Closing the back of a mains-powered laboratory station, this cover carries its sockets and fan and must keep fingers from live parts; 2,000 are needed a year. With x forward from its outer face, y from the centreline and z from the bench, it is screwed to M3 nuts in two steel legs whose rear faces lie at x 14.5, at y ±47, z 50 and 118; its top is held under a hood at about x 4, z 148; its sides meet a base at x 18 and two shells at x 10. It takes a power entry with a 54 x 27 body centred at z 51.5 and flange screws at y ±33, which a plug pushes with 30 N; a 40 mm fan centred at z 110 with holes 32 apart; and a USB socket at y 29, z 98 with screws 13.5 above and below.

Several cut-outs, a grille and curved edges in one flame-rated piece point to moulding in PC-ABS V0. All openings lie along the pull, so no slide is needed.

The top edge has a 3 mm lip, 144 wide, that hooks under the hood; four screws then hold the rest. The lower two sit beside the power entry at nearly its height, so the plug's push goes straight into the legs. Each screw stands in a deep well with a 3 mm seat against the leg, so an 8 mm screw reaches the nut.

The entry's cut-out is 54.8 x 27.8, 0.4 clear a side, and its flange screws go into inserts in two bosses. The fan blows through seven upright slots, 3 wide at 5.5 pitch. They are narrow enough to stop a finger, and their lengths follow the fan's round bore.

The part in FreeCAD (millimetres):

```python
"""Rear cover."""

import math

import FreeCAD as App
import Part
from FreeCAD import Vector

COVER_HALF = 79.5
WALL = 3
DRAFT = 1
FLANK_DRAFT = 0.75
BOTTOM = 8
WAIST = 42
NECK = 92.5
HEEL_R = 28
OUTER_R = 6
BACK_SEAM, BASE_SEAM, SEAM_R, HOOD_SEAM_ANGLE, GAP = 10, 18.5, 12, 38, 0.2
HEAD_X, HEAD_Z, SLOPE = 22, 134, 20
CROWN = 26
CROWN_R = 23
BROW = 120
FAR = 300  # beyond every shell
LAP = 2
LIP_INSET = 1.7
CROWN_SEAM_R, CROWN_LAP, CROWN_LAP_HALF = 23.3, 3, 72  # the rear cover's lip under the hood
VENT_W = 3
VENT_PITCH = 5.5
BOSS_D, WELL_D, WELL_BORE, INSERT_D, INSERT_L, CLEAR_D = 8, 11, 7, 4, 5, 3.4  # M3 screws in inserts
ROOT_R = 0.75
LEG_X = 14.5
INLET = (27, 54, 30)
INLET_Z = 51.5
INLET_SCREW_Y = 33
FAN_Z = 110
FAN_HOLES = 32
FAN_BORE = 37
FAN_CLEAR_D = 4.8
USB = (14, 14, 16)
USB_AT = (29, 98)
USB_SCREWS = [(-13.5, 0), (13.5, 0)]
FORE, AFT, SIDES = Vector(1, 0, 0), Vector(-1, 0, 0), (-1, 1)


def lean(height, angle=DRAFT):
    return height * math.tan(math.radians(angle))


def on_head(x, n):
    """The side-view point at x of the sloping plane at level n of the head."""
    return x, HEAD_Z + n / math.cos(math.radians(SLOPE)) - lean(x - HEAD_X, SLOPE)


def on_seam(z, ahead=0):
    """The side-view point at z of the seam between the rear cover and the white shells."""
    return BACK_SEAM + lean(abs(z - NECK)) + ahead, z


def on_crown(radius, past):
    """The side-view point at a radius along the seam between rear cover and hood, and so far past it."""
    angle = math.radians(HOOD_SEAM_ANGLE)
    return (HEAD_X - radius * math.cos(angle) + past * math.sin(angle),
            HEAD_Z + radius * math.sin(angle) + past * math.cos(angle))


COVER_SEATS = [Vector(LEG_X, s * 47, z) for z in (50, 118) for s in SIDES]
INLET_SEATS = [Vector(0, s * INLET_SCREW_Y, INLET_Z) for s in SIDES]
HOOD_SEAM = [(HEAD_X, HEAD_Z), (HEAD_X - 80, HEAD_Z + lean(80, HOOD_SEAM_ANGLE))]
HEEL_SEAM = [(BASE_SEAM - lean(80), WAIST - 80), (BASE_SEAM + lean(10), WAIST + 10)]
WHITE_SIDE = [(*on_seam(WAIST), SEAM_R), (FAR, WAIST), on_head(BROW + 40, SEAM_R),
              (*on_head(BACK_SEAM + 1, SEAM_R), SEAM_R), on_seam(NECK)]
COVER_SIDE = [*HEEL_SEAM, *HOOD_SEAM, (HEAD_X - 80, WAIST - 80)]


def outline(corners, grow=0):
    """A counterclockwise polygon; a corner with a third number is rounded to that radius."""
    points = [Vector(c[0], c[1], 0) for c in corners]
    normals = []  # pointing out of the side that follows each corner
    for p, q in zip(points, points[1:] + points[:1]):
        side = (q - p).normalize()
        normals.append(Vector(side.y, -side.x, 0))

    bends = []
    for i, c in enumerate(corners):
        a, b = normals[i - 1], normals[i]
        miter = (a + b) * (1 / (1 + a.dot(b)))
        radius = c[2] + grow if len(c) == 3 else 0
        centre = points[i] + miter * (grow - radius)
        bends.append((centre + a * radius, centre + miter * (radius / miter.Length), centre + b * radius))

    edges = []
    for i, (start, middle, end) in enumerate(bends):
        edges.append(Part.LineSegment(bends[i - 1][2], start).toShape())
        if len(corners[i]) == 3:
            edges.append(Part.Arc(start, middle, end).toShape())
    return Part.Wire(edges)


def across(corners, half=150, grow=0):
    """A side outline drawn out to both sides."""
    face = Part.Face(outline(corners, grow))
    face.Placement = App.Placement(Vector(0, half, 0), App.Rotation(Vector(1, 0, 0), 90))
    return face.extrude(Vector(0, -2 * half, 0))


def cover_form(inset):
    """The cover's solid form, inset from its outside: the flanks lean in from the seam, edges are rounded."""
    side = [(0, BOTTOM, HEEL_R), (60, BOTTOM, 8), (*on_head(60, CROWN), 8), (*on_head(0, CROWN), CROWN_R)]
    low, high = (COVER_HALF - inset + lean(x - BACK_SEAM, FLANK_DRAFT) for x in (-10, 70))
    plan = Part.Face(outline([(-10, -low), (70, -high), (70, high), (-10, low)]))
    form = across(side, grow=-inset).common(plan.extrude(Vector(0, 0, 200)))
    # the rounding runs on from the upright back edges all around the flanks
    back = [e for e in form.Edges if e.BoundBox.XMax < inset + 0.01 and e.BoundBox.ZLength > 1]
    return form.makeFillet(OUTER_R - inset, back)


def crown_sill():
    """The rear cover's top edge slopes outward, so that spills run off."""
    return across([on_crown(CROWN_SEAM_R + 1, -1), on_crown(CROWN_SEAM_R - 2, 2), on_crown(CROWN_SEAM_R - 5, -1)],
                  CROWN_LAP_HALF)


def crown_band():
    return across([on_crown(CROWN_SEAM_R + r, past) for r, past in ((-5, -1), (5, -1), (5, CROWN_LAP), (-5, CROWN_LAP))],
                  CROWN_LAP_HALF)


def cover_zone():
    zone = across(COVER_SIDE, grow=-2 * GAP).cut(across(WHITE_SIDE, grow=GAP))
    return zone.fuse(crown_sill()).removeSplitter()


def behind_seam(ahead, low, high):
    return across([(-10, low), on_seam(low, ahead), on_seam(NECK, ahead), on_seam(high, ahead), (-10, high)])


def shell(form, zone, lip):
    """The wall of a form within its zone; its inner half runs on as a lip."""
    wall = form(0).common(zone).fuse(form(LIP_INSET).common(lip))
    return wall.cut(form(WALL)).removeSplitter()


def boss(seat, length):
    """A drafted post behind a joint face."""
    return Part.makeCone(BOSS_D / 2, BOSS_D / 2 + lean(length), length, seat, AFT)


def well(seat, length):
    """A drafted post on the screw's side of a joint face."""
    return Part.makeCone(WELL_D / 2, WELL_D / 2 + lean(length), length, seat, AFT)


def well_bore(seat, length):
    bore = Part.makeCylinder(CLEAR_D / 2, WALL, seat, AFT)
    return bore.fuse(Part.makeCone(WELL_BORE / 2, WELL_BORE / 2 + lean(length), length, seat + AFT * WALL, AFT))


def insert_hole(seat, depth=INSERT_L + 1):
    return Part.makeCone(INSERT_D / 2 + 0.01, INSERT_D / 2 + 0.01 - lean(depth, 0.6), depth, seat, FORE)


def slot(x, y, length, width, z=0):
    """The outline of an upright slot."""
    r = width / 2
    h = length / 2 - r
    return Part.Wire([
        Part.Arc(Vector(x - r, y - h, z), Vector(x, y - h - r, z), Vector(x + r, y - h, z)).toShape(),
        Part.LineSegment(Vector(x + r, y - h, z), Vector(x + r, y + h, z)).toShape(),
        Part.Arc(Vector(x + r, y + h, z), Vector(x, y + h + r, z), Vector(x - r, y + h, z)).toShape(),
        Part.LineSegment(Vector(x - r, y + h, z), Vector(x - r, y - h, z)).toShape(),
    ])


def cover_openings():
    """The cut-outs of power entry and USB socket, the fan's grille, and screw holes"""
    taper = lean(WALL, 2 * DRAFT)
    openings = []
    for x, y, width, height, r in ((0, INLET_Z, INLET[1] + 0.8, INLET[0] + 0.8, 2),
                                   (*USB_AT, USB[0] - 1, USB[1] - 1, 1)):
        w, h = width / 2, height / 2
        corners = [(x - w, y - h, r), (x + w, y - h, r), (x + w, y + h, r), (x - w, y + h, r)]
        inner = outline(corners, -taper).translated(Vector(0, 0, WALL))
        openings.append(Part.makeLoft([outline(corners), inner], True, True))

    holes = [(USB_AT[0] + v, USB_AT[1] + u, CLEAR_D / 2 + 0.1) for u, v in USB_SCREWS]
    holes += [(s * FAN_HOLES / 2, FAN_Z + t * FAN_HOLES / 2, FAN_CLEAR_D / 2) for s in SIDES for t in SIDES]
    for x, y, r in holes:
        openings.append(Part.makeCone(r, r - taper, WALL, Vector(x, y, 0)))

    for y in (k * VENT_PITCH for k in range(-3, 4)):
        length = round((FAN_BORE**2 - 4 * y**2) ** 0.5)
        inner = slot(y, FAN_Z, length - 2 * taper, VENT_W - 2 * taper, WALL)
        openings.append(Part.makeLoft([slot(y, FAN_Z, length, VENT_W), inner], True, True))

    # drawn flat, then stood up on the back: x to y, y to z, z to x
    openings = Part.makeCompound(openings)
    openings.Placement = App.Placement(Vector(0, 0, 0), App.Rotation(Vector(1, 1, 1), 120))
    return openings


posts = [well(p, LEG_X - 1) for p in COVER_SEATS]
posts += [boss(p + Vector(INSERT_L + 3, 0, 0), INSERT_L + 2) for p in INLET_SEATS]
lip = behind_seam(LAP, WAIST + SEAM_R + 2, HEAD_Z - 3).fuse(crown_band())
cover = shell(cover_form, cover_zone(), lip).multiFuse(posts).removeSplitter()

# the roots of the posts on the inside of the back
roots = [e for e in cover.Edges if isinstance(e.Curve, Part.Circle)
         and e.BoundBox.XMin > WALL - 0.01 and e.BoundBox.XMax < WALL + 0.01]
cover = cover.makeFillet(ROOT_R, roots)

for p in COVER_SEATS:
    cover = cover.cut(well_bore(p, LEG_X))
for p in INLET_SEATS:
    cover = cover.cut(insert_hole(p))
cover = cover.cut(cover_openings())

result = cover
Part.show(result)
```
